- Front half of the torso cover of a kindergarten robot. Children lean on it, up to 80 N.
- Datum: floor under the robot's upright axis; sizes in mm.
- Frame: a 2 mm sheet, front face 140 ahead of the axis, with 4.5 holes 38 to each side at heights 298, 375 and 452. Screws come from behind.
- Rear half: meets this part at the axis plane with a 1.2 seam. A lip on each shoulder, 20 wide and 120 out, reaches 3 past that plane.
- Base top: height 148.
- Side panels: ovals about 238 × 412, centred at height 361. Their flanges lie 133 to 135 out and need backing.
- Neck: keep 118 ahead and 88 to each side open at the top.
- Sensors: a 15 mm lens on the middle line at height 395; two more at height 246, in the middle and 38 to the right, behind one window 114 × 11 × 2.
- 2,000 a year.

A large double-curved skin with many fixing points suits injection moulding at this volume. ABS takes knocks, and the wall is 3 mm.

The six frame screws hold it from behind, so none shows. They bite into 8 mm bosses with 3.1 mm pilots. Each boss is some 23 mm long. If one alone took the 80 N sideways, its root would bear some 28 MPa, and the sharp corner there about doubles that, past the 40 MPa or so at which ABS yields, so two crossed ribs widen toward the wall and brace it.

The shell pulls forward off its core. Its widest line is planned 4 mm beyond the seam, so the sides still have draft where they end. At the shoulders the edge is rebated over the rear half's lip, which keeps the two surfaces level. Three lugs on each side stand behind the side panel's flange and hold it against the rim.

The window sits in a recess of its own thickness. Behind it each sensor has its own opening. The 15.5 mm chest hole is drilled where the sprue stood, which removes its mark. The chest has no other hole: even a 3 mm one, with no sensor or other part behind it, would let wires and drink in toward the electronics.

The part in CadQuery (millimetres):

```python
"""Belly shell."""

import math
import cadquery as cq

WALL = 3
DRAFT, SHUT_OFF = 1, 3
GAP = 0.4
TORSO_GAP = 1.2
LAP = 3  # height of a half-wall lip
BOSS_D, PILOT_D, PILOT_DEPTH = 6.2, 2.4, 24  # for 2.9 tapping screws
STOUT_BOSS = (8, 3.1)  # boss and pilot for 3.9 tapping screws
RIB_T, RIB_DRAFT = 1.4, 0.6  # at a rib's tip
WAIST_Z = 148
TOP_Z = 502
BULKHEAD_X = 140
SHELL_SCREW_Y = 38
BELLY_SCREW_Z = (298, 375, 452)
SENSOR_SCREWS = 26
PORT_D = 7
TORSO_ROWS = [
    (0, 169, 98, 622), (35, 167, 101, 618), (68, 162, 107, 610), (97, 154, 117, 599), (120, 142, 131, 587), (137, 126, 147, 574), (147, 109, 165, 558)
]
TORSO_FULL, TORSO_EGG = (2.15, 4.2), -0.04
CREST = 4  # the widest line lies this far past the parting, for draft
SADDLE_Z, SADDLE_R, SADDLE_BLEND = 650, 132, 8  # the valley between the shoulders
NECK_OPENING = (118, 88)
CHEST_Z = 395
CHEST_HOLE = 15.5
SLOT_Z, SLOT_W, SLOT_H, SLOT_R, WINDOW_T, BELLY_SLOT_X = 246, 114, 11, 330, 2, 169
RANGE_LENS, AIR_GAP = (6, 10), 0.3  # a range sensor's lens stands in a port of its own, this close to the slot window
DROP_SENSOR_AT = (152, 38)
DROP_SENSOR_SCREWS = 32
DROP_SIGHT = (20, 8)
PANEL_Z = 361
PANEL_Y, PANEL_HALF = 136, (119, 206)
PANEL_BACKING, LUG_X, LUG_W, LUG_Z = PANEL_Y - WALL - GAP, 104, 12, (230, 330, 430)  # lugs close a groove behind the side panel's flange
SLOPE, SHUT_OFF_SLOPE = (math.tan(math.radians(angle)) for angle in (DRAFT, SHUT_OFF))
FAR = 1500


def polar(radius, angle):
    return radius * math.cos(math.radians(angle)), radius * math.sin(math.radians(angle))


def facing(origin, way, x_dir=None):
    return cq.Location(cq.Plane(origin, x_dir, way))


def placed(solid, places):
    """Copies of a solid, one at each place."""
    return cq.Workplane("XY").newObject([solid.moved(place) for place in places])


def keep_above(body, plane):
    """Keeps what lies on the plane's upper side."""
    return body.intersect(cq.Workplane(plane).box(FAR, FAR, FAR, centered=(True, True, False)))


def peg(diameter, length):
    """A round post that grows by the draft along +z."""
    return cq.Solid.makeCone(diameter / 2, diameter / 2 + length * SLOPE, length)


def pilot(depth, diameter=PILOT_D):
    """The cored hole for a tapping screw, which narrows along +z."""
    return cq.Solid.makeCone(diameter / 2, diameter / 2 - 0.6 * SLOPE * depth, depth)


def rib(length, height, flare=RIB_DRAFT):
    """A rib along x, from its tip at z = 0 to its root; its ends flare by this angle."""
    root = [size + 2 * height * math.tan(math.radians(angle)) for size, angle in ((length, flare), (RIB_T, RIB_DRAFT))]
    return cq.Workplane("XY").rect(length, RIB_T).workplane(offset=height).rect(*root).loft(ruled=True).val()


def screw_bosses(room, clear, seats, sizes=(BOSS_D, PILOT_D)):
    """Takes cored bosses out of a shell's room; each seat looks through the clear space toward the wall."""
    pegs, pilots = [], []
    for seat in seats:
        sight = cq.Edge.makeLine(cq.Vector(0, 0, 0), cq.Vector(0, 0, FAR)).moved(seat)
        length = sum(edge.Length() for edge in sight.intersect(clear.val()).Edges())
        pegs.append(peg(sizes[0], length + 8).moved(seat))
        pilots.append(pilot(min(round(length + 0.01), PILOT_DEPTH), sizes[1]).moved(seat))
    return room.cut(cq.Workplane("XY").newObject(pegs)).union(cq.Workplane("XY").newObject(pilots))


def oval(full, egg, count):
    """Points round a unit oval; full says how square it is across and along, 2 being a circle, and egg widens its upper end."""
    points = []
    for k in range(count):
        x, y = polar(1, 90 + 360 * k / count)
        for _ in range(30):
            shrink = (abs(x) ** full[0] + abs(y) ** full[1]) ** (-1 / max(full))
            x, y = x * shrink, y * shrink
        points.append((x * (1 + egg * y), y))
    return points


def closed_curve(points):
    """Two splines that meet smoothly at the first and the middle point."""
    half, halves = len(points) // 2, []
    for start in (0, half):
        at = [points[(start + k) % len(points)] for k in range(-1, half + 2)]
        tangents = [(at[2] - at[0]) * 0.5, (at[-1] - at[-3]) * 0.5]
        halves.append(cq.Edge.makeSpline(at[1:-1], tangents, parameters=[float(k) for k in range(half + 1)], scale=False))
    return cq.Wire.assembleEdges(halves)


def sculpted(rows, wall=0, full=(2, 2), egg=0, count=24):
    """A smooth body along z through rows (z, half x, half y, middle y); with wall, the room inside it."""
    rings = [[cq.Vector(a * x, middle + b * y, z) for x, y in oval(full, egg, count)] for z, a, b, middle in rows]
    sections = []
    for i, ring in enumerate(rings):
        below, above = rings[max(i - 1, 0)], rings[min(i + 1, len(rings) - 1)]
        normals = [(ring[(k + 1) % count] - ring[k - 1]).cross(above[k] - below[k]).normalized() for k in range(count)]
        sink = wall * sum(n.z for n in normals) / count
        points = [
            p - cq.Vector(n.x, n.y, 0) * ((wall - sink * n.z) / max(1 - n.z**2, 0.1)) - cq.Vector(0, 0, sink)
            for p, n in zip(ring, normals)
        ]
        sections.append(closed_curve(points))
    return cq.Solid.makeLoft(sections)


def pair(place, pitch):
    return [place * cq.Location((side * pitch / 2, 0, 0)) for side in (-1, 1)]


BELLY_SEATS = [facing((-BULKHEAD_X, side * SHELL_SCREW_Y, z), (-1, 0, 0)) for side in (-1, 1) for z in BELLY_SCREW_Z]
CHEST_SEAT = facing((14 - TORSO_ROWS[0][1], 0, CHEST_Z), (-1, 0, 0), (0, 1, 0))
SENSOR_DEPTH = WINDOW_T + AIR_GAP + RANGE_LENS[1]
SLOT_SENSOR = facing((SENSOR_DEPTH - BELLY_SLOT_X, 0, SLOT_Z), (-1, 0, 0), (0, -1, 0))
DROP_SENSOR = facing((-DROP_SENSOR_AT[0], DROP_SENSOR_AT[1], SLOT_Z), (-1, 0, 0), (0, -1, 0))
HEM_PLANE = cq.Plane((0, 0, WAIST_Z + GAP), None, (0.7 * SLOPE, 0, 1))


def saddle(grow=0):
    """The valley between the shoulders, which widens toward the chest."""
    r = SADDLE_R + grow
    return cq.Workplane(obj=cq.Solid.makeCone(r + 5, r - 5, 480, cq.Vector(-240, 0, SADDLE_Z), cq.Vector(1, 0, 0)))


def panel_outline(z, grow=0):
    a, b = PANEL_HALF
    return closed_curve([cq.Vector((a + grow) * x, (b + grow) * y, z) for x, y in oval(TORSO_FULL, TORSO_EGG, 32)])


def panel_opening(start, end):
    """The prism that opens belly and back for the side panels, between two distances to the left of the middle."""
    prism = cq.Solid.extrudeLinear(panel_outline(start, -0.5), [], cq.Vector(0, 0, end - start))
    return cq.Workplane(obj=prism.moved(cq.Location(cq.Plane.named("XZ", (0, 0, PANEL_Z)))))


def half_barrel(wall=0):
    """The front half of the torso, or with wall the whole room in it with its openings."""
    rows = [(y, depth + CREST, (top - bottom) / 2, (top + bottom) / 2) for y, depth, bottom, top in TORSO_ROWS]
    rows = [(-y, *rest) for y, *rest in rows[:0:-1]] + rows
    body = sculpted(rows, wall, TORSO_FULL, TORSO_EGG, 32).moved(cq.Location(cq.Plane.named("XZ", (CREST, 0, 0))))
    barrel = cq.Workplane(obj=body).cut(saddle(wall)).faces("%CONE").edges().fillet(SADDLE_BLEND - wall)
    if wall:
        neck = cq.Workplane("XY", origin=(0, 0, TOP_Z - 20)).ellipse(*NECK_OPENING).extrude(150)
        return barrel.union(panel_opening(-200, 200)).union(neck)
    barrel = keep_above(barrel, cq.Plane((-TORSO_GAP / 2, 0, 0), None, (-1, 0, 0)))
    return keep_above(barrel, HEM_PLANE)


def crown(x, depth=0):
    """An upright cylinder with the curve of the belly, depth under the surface at x."""
    return cq.Workplane("XY", origin=(x - math.copysign(SLOT_R, x), 0, -FAR / 2)).circle(SLOT_R - depth).extrude(FAR)


def slot_recess(x, wall=0):
    """The seat of a slot window in the surface at x; with wall, the pad behind it."""
    return (
        cq.Workplane("YZ", origin=(x - 20, 0, SLOT_Z))
        .slot2D(SLOT_W + GAP + 2 * wall, SLOT_H + GAP + 2 * wall)
        .extrude(40)
        .cut(crown(x, WINDOW_T + wall))
    )


def sensor_ports(*seats):
    return placed(cq.Solid.makeCone(PORT_D / 2, PORT_D / 2 + SENSOR_DEPTH * SHUT_OFF_SLOPE, SENSOR_DEPTH), seats)


def shoulder_lap(play):
    """The rebate under the belly that takes the back's lip on each shoulder."""
    y = TORSO_ROWS[4][0]
    return (
        cq.Workplane("XY", origin=(-LAP - TORSO_GAP, 0, TOP_Z))
        .pushPoints([(0, -y), (0, y)])
        .box(LAP + 1 + TORSO_GAP, 20 + 2 * play, FAR, centered=(False, True, False))
        .intersect(half_barrel(WALL / 2 + 0.1 - play))
    )


def panel_lugs(end):
    """The lugs that stand behind the side panels in the belly (end -1) or the back (end 1)."""
    return placed(
        rib(LUG_W, 45),
        [facing((end * LUG_X, side * (PANEL_BACKING - LUG_W / 2), z), (end, 0, 0), (0, 1, 0)) for side in (-1, 1) for z in LUG_Z],
    )


def belly_outside():
    depth = BELLY_SLOT_X - DROP_SENSOR_AT[0]
    sight = (
        cq.Workplane(cq.Plane(DROP_SENSOR))
        .rect(*DROP_SIGHT)
        .workplane(offset=depth)
        .rect(*(size + 2 * depth * SHUT_OFF_SLOPE for size in DROP_SIGHT))
        .loft(ruled=True)
    )
    return half_barrel().cut(slot_recess(-BELLY_SLOT_X)).cut(sensor_ports(SLOT_SENSOR)).cut(sight)


def belly_inside():
    barrel, gusset = half_barrel(WALL), rib(STOUT_BOSS[0] - 1, 32, flare=22)
    crossed = [seat * cq.Location((0, 0, 1), (0, 0, 1), angle) for seat in BELLY_SEATS for angle in (0, 90)]
    room = barrel.union(shoulder_lap(0.3)).cut(panel_lugs(-1)).cut(placed(gusset, crossed))
    room = screw_bosses(room, barrel, BELLY_SEATS, STOUT_BOSS)
    room = room.cut(slot_recess(-BELLY_SLOT_X, 2))
    sensor_seats = pair(CHEST_SEAT, SENSOR_SCREWS) + pair(SLOT_SENSOR, SENSOR_SCREWS) + pair(DROP_SENSOR, DROP_SENSOR_SCREWS)
    return screw_bosses(room, room, sensor_seats)


chest_hole = cq.Workplane(cq.Plane(CHEST_SEAT)).circle(CHEST_HOLE / 2).extrude(20)
result = belly_outside().cut(belly_inside()).cut(chest_hole)
```
